This is the swinging arm of a robot vacuum's left wheel, and also the housing of its gears. Datum: the axle and the motor's face; x forward, z up, y outboard. The motor (6.4 mm boss, two M3 holes 17 apart) sits 47.5 mm from the axle on a line rising 8.5 degrees; 2 mm gear pins stand on it at 18 and 32.5. The gears reach y 15.3, and are 29.6 mm across at the axle and 24.7 at most elsewhere. An 11 × 5 mm ball bearing lies at y −6 to −1, inside the hollow wheel. The pivot is a 4 mm pin at x 62, z −13, between faces at y −20.3 and 2.8, above a floor, open under the wheel and the gears, at z −18. A spring pulls aft with 11 N at x 74.8, z 30.5, y 8. The wheel's 17 N, less the spring's share, passes to a stop 18 mm above the axle. When the robot is lifted, the arm drops by 25 degrees to a second stop at x 44.7, z 24, and presses the lever of a lift switch at x 50, z 31. Stall torque is 0.6 N m. We need 30,000 a year.

Bearing, gear pins, motor and pivot must keep their distances under load, so one moulding in glass-filled nylon holds them all. A 2.5 mm plate carries the motor. A wall of about 2 mm round the gears makes a tray 15.5 mm high, with three bosses for a lid.

The bearing is pressed into a 10.9 mm seat in a tube that reaches into the wheel, which keeps the overhang short. What the spring doesn't take of the wheel's 17 N goes from there straight up through the tray's wall, 17.9 mm above the axle, to the stop.

The pivot tube is 20 mm long. Its 4.1 mm bore is parallel over 16 mm, so the arm can rock only 0.1 / 16, or 0.36 degrees. Round the pin the plate has a radius of 4.5 mm and clears the floor by 0.5.

A 4 mm thick horn rises to the spring. Its pin has a small nose that keeps the hook on.

The part in build123d (millimetres):

```python
"""Left wheel case. Gear case and suspension arm in one: motor plate, bearing seat, pivot tube, and the horn for spring, stop and lift switch.

The origin is the brief's, but the axes are not: the part is drawn with x forward, y up and z outboard, then mirrored into the left one, whose y points down."""

import math
from build123d import *

FLOOR = 15
WALL = 2.5
DRAFT, RIB_DRAFT = 1, 0.6
SMALL_PILOT = 1.75
SMALL_BOSS = 5.2
PINION, FIRST_WHEEL, FIRST_PINION = (0.5, 12), (0.5, 48), (0.5, 12)
SECOND_WHEEL, SECOND_PINION, AXLE_GEAR = (0.5, 46), (0.6, 12), (0.6, 48)
PIN_HOLE = 1.99
FACE_370 = (2, 6.4, 3, 17)


def centres(a, b):
    return a[0] * (a[1] + b[1]) / 2


def polar(r, angle, x=0, y=0):
    return x + r * math.cos(math.radians(angle)), y + r * math.sin(math.radians(angle))


WHEEL_R = 33
CASE_Y = 127
CASE_DEPTH = 15.5
TRAIN_ANGLE = 8.5
SECOND_AT = centres(SECOND_PINION, AXLE_GEAR)
FIRST_AT = SECOND_AT + centres(FIRST_PINION, SECOND_WHEEL)
MOTOR_AT = FIRST_AT + centres(PINION, FIRST_WHEEL)
PIVOT_X = 62
PIVOT_Z = 20
HORN_X = 72.5
HORN_PIN_X = 74.8
HORN_T = 4
SPRING_Y = 135
SPRING_Z = 63.5
PIVOT_BORE, PIVOT_LAND = 4.1, (-1, -17)  # the arm bears on its pin along this parallel land, which keeps the wheel in line
PIVOT_LOBE = PIVOT_Z - FLOOR - 0.5  # the arm's radius round its pin, clear of the chassis floor
CASE_SCREWS = [polar(18.5, 180 + TRAIN_ANGLE), *(polar(16.7, TRAIN_ANGLE + a, *polar(25, TRAIN_ANGLE)) for a in (90, -90))]


def polygon(points, r=0):
    face = Face(Wire.make_polygon([(x, y, 0) for x, y in points]))
    face = face if face.normal_at().Z > 0 else Face(Wire.make_polygon([(x, y, 0) for x, y in points[::-1]]))
    return face.fillet_2d(r, face.vertices()) if r else face


def rect(x0, x1, y0, y1, r=0):
    return polygon([(x0, y0), (x1, y0), (x1, y1), (x0, y1)], r)


def hull(*circles):
    """The taut outline round circles (x, y, r), listed anticlockwise."""
    pairs = list(zip(circles, circles[1:] + circles[:1]))
    ways = [math.degrees(math.atan2(b[1] - a[1], b[0] - a[0]) - math.acos((a[2] - b[2]) / math.dist(a[:2], b[:2]))) for a, b in pairs]
    edges = []
    for k, (a, b) in enumerate(pairs):
        start, sweep = ways[k - 1], (ways[k] - ways[k - 1]) % 360
        edges.append(Edge.make_three_point_arc(*(polar(a[2], start + sweep * t, *a[:2]) for t in (0, 0.5, 1))))
        edges.append(Edge.make_line(polar(a[2], ways[k], *a[:2]), polar(b[2], ways[k], *b[:2])))
    return Face(Wire(edges))


def prism(face, z0, z1, draft=0):
    """The outline at z0, drawn to z1 and narrowing on the way by the draft."""
    way = 1 if z1 > z0 else -1
    solid = Solid.extrude(Pos(0, 0, z0) * face, (0, 0, z1 - z0))
    sides = [f for f in solid.faces() if f.bounding_box().size.Z > abs(z1 - z0) / 2]
    return solid.draft(sides, Plane((0, 0, z0), z_dir=(0, 0, way)), draft) if draft else solid


def block(x0, x1, y0, y1, z0, z1, draft=0, r=0):
    return prism(rect(x0, x1, y0, y1, r), z0, z1, draft)


def post(x, y, d, z0, z1, draft=0):
    """A round post or hole, d across at z0."""
    base, height = Plane((x, y, z0), x_dir=(1, 0, 0), z_dir=(0, 0, z1 - z0)), abs(z1 - z0)
    return Solid.make_cone(d / 2, d / 2 - height * math.tan(math.radians(draft)), height, base) if draft else Solid.make_cylinder(d / 2, height, base)


def turned(profile, x=0, y=0):
    """A profile of (r, z) revolved about z; (r, z, radius) rounds that corner."""
    face = polygon([p[:2] for p in profile])
    for p in profile:
        if len(p) > 2:
            face = face.fillet_2d(p[2], [face.vertices().sort_by_distance((*p[:2], 0))[0]])
    return Pos(x, y) * Solid.revolve(Plane.XZ * face, 360, Axis.Z).rotate(Axis.Z, 180)


def hole(x, y, d, z0, z1, lead=0.3):
    """A hole from its mouth at z0 to z1, with a lead-in."""
    return turned([(0, z0), (d / 2 + lead, z0), (d / 2, z0 + math.copysign(lead, z1 - z0)), (d / 2, z1), (0, z1)], x, y)


def pilot_hole(x, y, d, z0, z1):
    """A drafted hole for a thread-forming screw, d across at its middle."""
    taper = abs(z1 - z0) * math.tan(math.radians(RIB_DRAFT)) / 2
    return turned([(0, z0), (d / 2 + taper + 0.25, z0), (d / 2 + taper, z0 + math.copysign(0.3, z1 - z0)), (d / 2 - taper, z1), (0, z1)], x, y)


def cut(*shapes):
    add(list(shapes), mode=Mode.SUBTRACT)


def case_plan(grow):
    return hull((0, 0, 15.8 + grow), (*polar(MOTOR_AT, TRAIN_ANGLE), 12.4 + grow))


def motor_holes(at, angle, z0, z1, face=FACE_370):
    centre, (_, boss, thread, apart) = polar(at, angle), face
    return [post(*centre, boss + 0.1, z0, z1), *(post(*polar(apart / 2, angle + a, *centre), thread + 0.3, z0, z1) for a in (90, -90))]


side = 1

pivot, horn, reach = (PIVOT_X, PIVOT_Z - WHEEL_R), (HORN_X, SPRING_Z - WHEEL_R), SPRING_Y - CASE_Y + 3.2
pins = [polar(at, TRAIN_ANGLE) for at in (FIRST_AT, SECOND_AT)]
with BuildPart() as case:
    add([prism(case_plan(2.1), 0, CASE_DEPTH, RIB_DRAFT), prism(hull((*pivot, PIVOT_LOBE), (*horn, 4), (*polar(MOTOR_AT, TRAIN_ANGLE), 8)), 0, WALL),
         prism(hull((PIVOT_X - 0.5, 2, 6), (*horn, 3.9), (*polar(MOTOR_AT, TRAIN_ANGLE), 7.9)), 1, HORN_T, DRAFT),
         *(post(x, y, SMALL_BOSS + 0.3, 0, CASE_DEPTH, RIB_DRAFT) for x, y in CASE_SCREWS), post(HORN_PIN_X, horn[1], 4.1, 0, reach, RIB_DRAFT),
         block(HORN_PIN_X, HORN_PIN_X + 3.2, horn[1] - 1, horn[1] + 1, reach - 1.8, reach),  # keeps the spring's hook on
         post(0, 0, 15.4, 1, -7.5, DRAFT), post(*pivot, 8.8, 1, -20, RIB_DRAFT)])
    cut(prism(case_plan(0), WALL, CASE_DEPTH + 1, -RIB_DRAFT))
    add([post(x, y, 4.2, WALL - 1, WALL + 0.6) for x, y in pins])
    cut(post(0, 0, 11.6, WALL, -3, 3), post(0, 0, 10.9, 0, -6), post(0, 0, 8.4, -5, -8),  # seat of a 685 bearing, pressed
        turned([(0, WALL), (2.45, WALL), (2.16, WALL - 0.3), *((PIVOT_BORE / 2, z) for z in PIVOT_LAND), (2.16, -19.7), (2.45, -20), (0, -20)], *pivot), *(hole(x, y, PIN_HOLE, WALL + 0.6, 0.9) for x, y in pins),
        *(pilot_hole(x, y, SMALL_PILOT, CASE_DEPTH, WALL) for x, y in CASE_SCREWS), *motor_holes(MOTOR_AT, TRAIN_ANGLE, 0, WALL))
    if side > 0:
        mirror(about=Plane.XZ, mode=Mode.REPLACE)

result = case.part
```
